- Main piece of a three-string electric lute; 200 a year, used outdoors in humid weather.
- Datum: back face under the scale line; y to the neck, x to treble, z up.
- Neck heel: 43 mm wide at y 137, 41.3 at y 263, underside z 18. Pushes 240 N. Four 3.5 mm screws, 20 x 36 about y 178, through a 32 x 48 x 2 plate.
- Strings: x 0, ±12.5, y -12, in 8 x 10 ferrules.
- Bridge screws: (±19, 2), (±6.25, -21).
- Pickups: 70 x 38 at y 50, feet on 78, 20 deep, ring screws 82.5 x 37; 84.5 x 18 at y 118.5, bulging 4 towards the bridge, screws on 77, 15 deep.
- Toggle (58, 8.5), M12. Pots (50, -25), (35.5, -59), M7 bushes 9 long.
- Rear cover: 129 x 58 x 2.
- Jack: (51, -92, 24), facing -60°, 22 round, 27 deep; plate 43 x 30.
- Strap button on the tail.
- Bag: 250 wide.

The body holds everything in line and takes the neck's push, so it is one piece of teak, routed from both faces, drilled in a jig and varnished. Teak stands up well to humidity.

At 42 mm thick it keeps 18 mm under the heel, or 16 mm over the plate's recess. The heel butts against the pocket's end wall, and 8 mm of wood stands between that wall and the neck pickup's cavity.

The controls go in from the back under 5 mm of top. The pots' 9 mm bushes then have 4 mm left for washers and a nut.

The edge is cut flat at the jack, which cuts back the bevel there and seats the plate. The 22 mm bore keeps 7 mm of wood above it and runs into the control cavity. Wires pass through straight drilled tunnels.

Corners of the pockets in the top have 5 mm radii for the router. The top edge has a 6 mm bevel and the back a 6 mm radius. The outline is 208 mm wide, with a cutaway on the treble side for the high frets.

The model, in FreeCAD:

```python
"""Body."""

import math

import FreeCAD as App
import Part
from FreeCAD import Vector

SCALE = 570
BRIDGE_PITCH = 12.5
NUT_W = 37
BODY_T, BACK_R = 42, 6
BEVEL = 6
HORN, HORN_ROOT, TAIL, TAIL_ROOT, SPUR = (-51, 263), (-39, 255), (-28.5, -118), (16, -107), (59, 157)
HEEL_BASS, HEEL_TREBLE = (-19, 253), (20.5, 214)
BASS_SIDE = (HORN, (-44.5, 232), (-47.5, 198), (-57, 163), (-71, 116), (-88, 69), (-101, 24), (-103, -15),
             (-90, -49), (-66, -71), (-42, -85), (-28.5, -100), TAIL)
TREBLE_SIDE = (TAIL_ROOT, (38, -104.5), (55, -97.5), (75, -77), (95, -49), (104.5, -6), (98, 39), (80, 84), (63, 122), SPUR)
CUTAWAY = (SPUR, (44, 163), (30, 176), (23.5, 194), HEEL_TREBLE)
HORN_TOP = (HORN_ROOT, (-45, 258), HORN)
CORNER_R, FIT = 5, 0.4  # routed corners, and the room round what lies in a recess
SINGLE_FLOOR, HUMBUCKER_FLOOR, TOP_T = BODY_T - 15, BODY_T - 20, 5
SPRING_SEAT_D, SPRING_SEAT_DEPTH = 6, 2
CONTROL_W, COVER_W, COVER_T, COVER_SCREWS = 34, 58, 2, (70, 49)
JACK_AT, JACK_Z, JACK_ANGLE = (51, -92), BODY_T - 18, 30
JACK_BORE, JACK_BORE_DEPTH = 22, 27
TUNNELS = (((0, 137, BODY_T - 8), (0, -12, -1), 8, 70), ((29, 32, BODY_T - 12), (3, -3, -2), 8, 28), ((18, -20, BODY_T), (1, 0, -1), 4, 24))
GLUE_Z = BODY_T + 2
BOARD_L = 433
BOARD_END_W = 43
HEEL_T = 26
NECK_PLATE_Y, NECK_PLATE, NECK_SCREWS = 178, (32, 48, 2), (20, 36)
BRIDGE_T = 2
BRIDGE_SCREWS = ((-19, 2), (19, 2), (-BRIDGE_PITCH / 2, -21), (BRIDGE_PITCH / 2, -21))
STRING_Y, STRING_HOLE = -12, 3  # strung through the body
FERRULE_D = 8
FERRULE_L = 10
FERRULE_RIM_D = 10
FERRULE_RIM_T = 1
HUMBUCKER_Y = 50
HUMBUCKER = (70, 38)
HUMBUCKER_SCREWS = 78
SINGLE_Y = 118.5
SINGLE = (70, 18)
SINGLE_SCREWS = 77
SINGLE_EAR_T = 3
PICKUP_ROOM = 1.5
PICKUP_TRAVEL = (-2, 1.5)
RING = (91, 45, 6)
RING_SCREWS = (82.5, 37)
PICKUP_SPRING = {"wire": 0.6, "outer": 4.6, "active_coils": 11, "free_length": 18, "fitted_length": 12}
TOGGLE_AT, VOLUME_AT, TONE_AT = (58, 8.5), (50, -25), (35.5, -59)
TOGGLE_HOLE = 12.5
POT_HOLE = 8
JACK_PLATE, JACK_SCREWS, PLATE_R = (43, 30, 1.5), (33, 20), 4
BUTTON_H = 11
NECK_SCREW, BUTTON_SCREW, SINGLE_SCREW, TOP_SCREW, COVER_SCREW = (3.5, 35), (3, 30), (2.5, 25), (2.5, 20), (2.5, 12)
JACK_SCREW = (2.2, 13)
PILOT = {2.2: 1.6, 2.5: 1.8, 3: 2.1, 3.5: 2.5}
CLEAR = {2.2: 2.4, 2.5: 2.7, 3: 3.4, 3.5: 4, 4: 4.5}


def at(x, y, z=0):
    return App.Placement(Vector(x, y, z), App.Rotation())


def upright(x, y, heading, z=0):
    """The upright plane at x, y that faces along a heading."""
    c, s = math.cos(math.radians(heading)), math.sin(math.radians(heading))
    return App.Placement(Vector(x, y, z), App.Rotation(Vector(-s, c, 0), Vector(0, 0, 1), Vector(c, s, 0), "ZXY"))


def corners(pitch, place):
    """The four holes of a rectangular pattern."""
    return [place * at(i * pitch[0] / 2, j * pitch[1] / 2) for i, j in ((-1, -1), (1, -1), (1, 1), (-1, 1))]


def board_width(y):
    return NUT_W - (BOARD_END_W - NUT_W) * y / BOARD_L


POCKET_Z = GLUE_Z - HEEL_T
CEILING_Z = BODY_T - TOP_T
STRING_HOLES = [(x, STRING_Y) for x in (-BRIDGE_PITCH, 0, BRIDGE_PITCH)]
SPRING_SEAT_Z = SINGLE_FLOOR - SPRING_SEAT_DEPTH
SINGLE_EAR_Z = SPRING_SEAT_Z + PICKUP_SPRING["fitted_length"]
CONTROL_RUN = Vector(*TOGGLE_AT) - Vector(*TONE_AT)
COVER_PLACE = App.Placement(Vector(*TONE_AT) + CONTROL_RUN * 0.5, App.Rotation(Vector(1, 0, 0), CONTROL_RUN))
JACK_FACE = upright(*JACK_AT, JACK_ANGLE - 90, JACK_Z)
TAIL_FACE = App.Placement(
    Vector((TAIL[0] + TAIL_ROOT[0]) / 2, (TAIL[1] + TAIL_ROOT[1]) / 2, BODY_T / 2),
    App.Rotation(Vector(0, 0, 1), Vector(TAIL_ROOT[1] - TAIL[1], TAIL[0] - TAIL_ROOT[0], 0)),
)
RING_HOLES = corners(RING_SCREWS, at(0, HUMBUCKER_Y, BODY_T))
SINGLE_HOLES = [at(x, SINGLE_Y, SPRING_SEAT_Z) for x in (-SINGLE_SCREWS / 2, SINGLE_SCREWS / 2)]
SINGLE_LOWEST = SINGLE_EAR_Z + SINGLE_EAR_T + PICKUP_TRAVEL[0] - SPRING_SEAT_Z  # the screws' heads over the springs' seats
BRIDGE_HOLES = [at(x, y, BODY_T) for x, y in BRIDGE_SCREWS]


def pilot(screw, through):
    """Diameter and depth of the pilot hole for a screw that first passes through so much."""
    return PILOT[screw[0]], screw[1] - through + 0.5


def drill(part, places, d, depth):
    """Drilled holes, with their points, down the z axis of each place."""
    profile = Part.makePolygon([
        Vector(0, 0, 0),
        Vector(d / 2, 0, 0),
        Vector(d / 2, 0, -depth),
        Vector(0, 0, -depth - 0.3 * d),
        Vector(0, 0, 0),
    ])
    bit = Part.Face(profile).revolve(Vector(0, 0, 0), Vector(0, 0, 1), 360)
    for place in places:
        bit.Placement = place
        part = part.cut(bit)
    return part


def bore(part, points, d, depth, z=0):
    """Flat-ended holes that rise from z."""
    for x, y in points:
        part = part.cut(Part.makeCylinder(d / 2, depth, Vector(x, y, z)))
    return part


def from_below(places):
    return [place * App.Placement(Vector(0, 0, 0), App.Rotation(Vector(1, 0, 0), 180)) for place in places]


def round_upright_edges(block, r):
    edges = [edge for edge in block.Edges if abs(edge.tangentAt(edge.FirstParameter).z) > 0.99]
    return block.makeFillet(r, edges)


def rounded_block(x, y, z, width, height, depth, r):
    """A block with rounded corners that stands on z."""
    return round_upright_edges(Part.makeBox(width, height, depth, Vector(x - width / 2, y - height / 2, z)), r)


def slot(length, width, depth):
    """A block with round ends, centred on the origin and along x."""
    x, r = (length - width) / 2, width / 2
    outline = Part.Wire([
        Part.LineSegment(Vector(-x, -r, 0), Vector(x, -r, 0)).toShape(),
        Part.Arc(Vector(x, -r, 0), Vector(x + r, 0, 0), Vector(x, r, 0)).toShape(),
        Part.LineSegment(Vector(x, r, 0), Vector(-x, r, 0)).toShape(),
        Part.Arc(Vector(-x, r, 0), Vector(-x - r, 0, 0), Vector(-x, -r, 0)).toShape(),
    ])
    return Part.Face(outline).extrude(Vector(0, 0, depth))


def neck_pockets():
    """The seat, whose end wall the heel bears on, and its opening into the cutaway, where the treble wall would get thin."""
    end, far = (BOARD_END_W + FIT) / 2, (board_width(HORN[1] - SCALE) + FIT) / 2
    outline = Part.makePolygon([
        Vector(-end, SCALE - BOARD_L, POCKET_Z),
        Vector(end, SCALE - BOARD_L, POCKET_Z),
        Vector(far, HORN[1], POCKET_Z),
        Vector(-far, HORN[1], POCKET_Z),
        Vector(-end, SCALE - BOARD_L, POCKET_Z),
    ])
    seat = round_upright_edges(Part.Face(outline).extrude(Vector(0, 0, BODY_T - POCKET_Z)), CORNER_R)
    return seat, rounded_block(*HEEL_TREBLE, POCKET_Z, 18, 40, BODY_T - POCKET_Z, CORNER_R)


def single_cavity():
    depth = BODY_T - SINGLE_FLOOR
    room = slot(SINGLE_SCREWS + 7.5 + 2 * PICKUP_ROOM, SINGLE[1] + 2 * PICKUP_ROOM, depth)
    left, right = Vector(-34, -8.9, 0), Vector(34, -8.9, 0)
    outline = Part.Wire([
        Part.Arc(left, Vector(0, -13, 0), right).toShape(),
        Part.LineSegment(right, left).toShape(),
    ])
    belly = Part.Face(outline).makeOffset2D(PICKUP_ROOM).extrude(Vector(0, 0, depth))
    return room.fuse(belly).removeSplitter().translated(Vector(0, SINGLE_Y, SINGLE_FLOOR))


def humbucker_cavities():
    """The rooms for its cover and for its feet."""
    return [rounded_block(0, HUMBUCKER_Y, HUMBUCKER_FLOOR, w, h, BODY_T - HUMBUCKER_FLOOR, CORNER_R)
            for w, h in ([size + 2 * PICKUP_ROOM for size in HUMBUCKER], (HUMBUCKER_SCREWS + 9, 16))]


def control_cavity(width, depth):
    cavity = slot(round(CONTROL_RUN.Length) + width, width, depth)
    cavity.Placement = COVER_PLACE
    return cavity


def spline(points):
    curve = Part.BSplineCurve()
    curve.interpolate([Vector(x, y, 0) for x, y in points])
    return curve.toShape()


def line(start, end):
    return Part.LineSegment(Vector(*start), Vector(*end)).toShape()


outline = Part.Wire([
    spline(BASS_SIDE),
    line(TAIL, TAIL_ROOT),
    spline(TREBLE_SIDE),
    spline(CUTAWAY),
    line(HEEL_TREBLE, HEEL_BASS),
    line(HEEL_BASS, HORN_ROOT),
    spline(HORN_TOP),
])
body = Part.Face(outline).extrude(Vector(0, 0, BODY_T))
top = max(body.Faces, key=lambda face: face.CenterOfMass.z)
body = body.makeChamfer(BEVEL, top.Edges)

jack_side = Part.makeBox(200, 200, 50)
jack_side.Placement = JACK_FACE * at(-100, -100)
body = body.cut(jack_side)
back = min(body.Faces, key=lambda face: face.CenterOfMass.z)
body = body.makeFillet(BACK_R, back.Edges)

# pockets in the top
for pocket in (*neck_pockets(), single_cavity(), *humbucker_cavities()):
    body = body.cut(pocket)

# pockets in the back
body = body.cut(control_cavity(COVER_W + 2 * FIT, COVER_T))
body = body.cut(control_cavity(CONTROL_W, CEILING_Z))
body = body.cut(
    rounded_block(0, NECK_PLATE_Y, 0, NECK_PLATE[0] + 2 * FIT, NECK_PLATE[1] + 2 * FIT, NECK_PLATE[2], PLATE_R + FIT)
)

# through holes
neck_holes = [(i * NECK_SCREWS[0] / 2, NECK_PLATE_Y + j * NECK_SCREWS[1] / 2) for i in (-1, 1) for j in (-1, 1)]
for points, d in (([TOGGLE_AT], TOGGLE_HOLE), ([VOLUME_AT, TONE_AT], POT_HOLE), (STRING_HOLES, STRING_HOLE),
                  (neck_holes, CLEAR[NECK_SCREW[0]])):
    body = bore(body, points, d, BODY_T)

# string ferrules
body = bore(body, STRING_HOLES, FERRULE_D, FERRULE_L + 0.5)
body = bore(body, STRING_HOLES, FERRULE_RIM_D + FIT, FERRULE_RIM_T)

body = drill(body, BRIDGE_HOLES, *pilot(TOP_SCREW, BRIDGE_T))
body = drill(body, RING_HOLES, *pilot(TOP_SCREW, RING[2]))
body = bore(
    body,
    [(-SINGLE_SCREWS / 2, SINGLE_Y), (SINGLE_SCREWS / 2, SINGLE_Y)],
    SPRING_SEAT_D,
    SPRING_SEAT_DEPTH,
    SPRING_SEAT_Z,
)
body = drill(body, SINGLE_HOLES, *pilot(SINGLE_SCREW, SINGLE_LOWEST))
body = drill(body, from_below(corners(COVER_SCREWS, COVER_PLACE)), *pilot(COVER_SCREW, 0))
body = drill(body, corners(JACK_SCREWS, JACK_FACE), *pilot(JACK_SCREW, JACK_PLATE[2]))
body = drill(body, [JACK_FACE], JACK_BORE, JACK_BORE_DEPTH)
body = drill(body, [TAIL_FACE], *pilot(BUTTON_SCREW, BUTTON_H))
for mouth, way, d, depth in TUNNELS:
    place = App.Placement(Vector(*mouth), App.Rotation(Vector(0, 0, 1), Vector(*way) * -1)) * at(0, 0, d)
    body = drill(body, [place], d, depth + d)

result = body.removeSplitter()
Part.show(result)
```
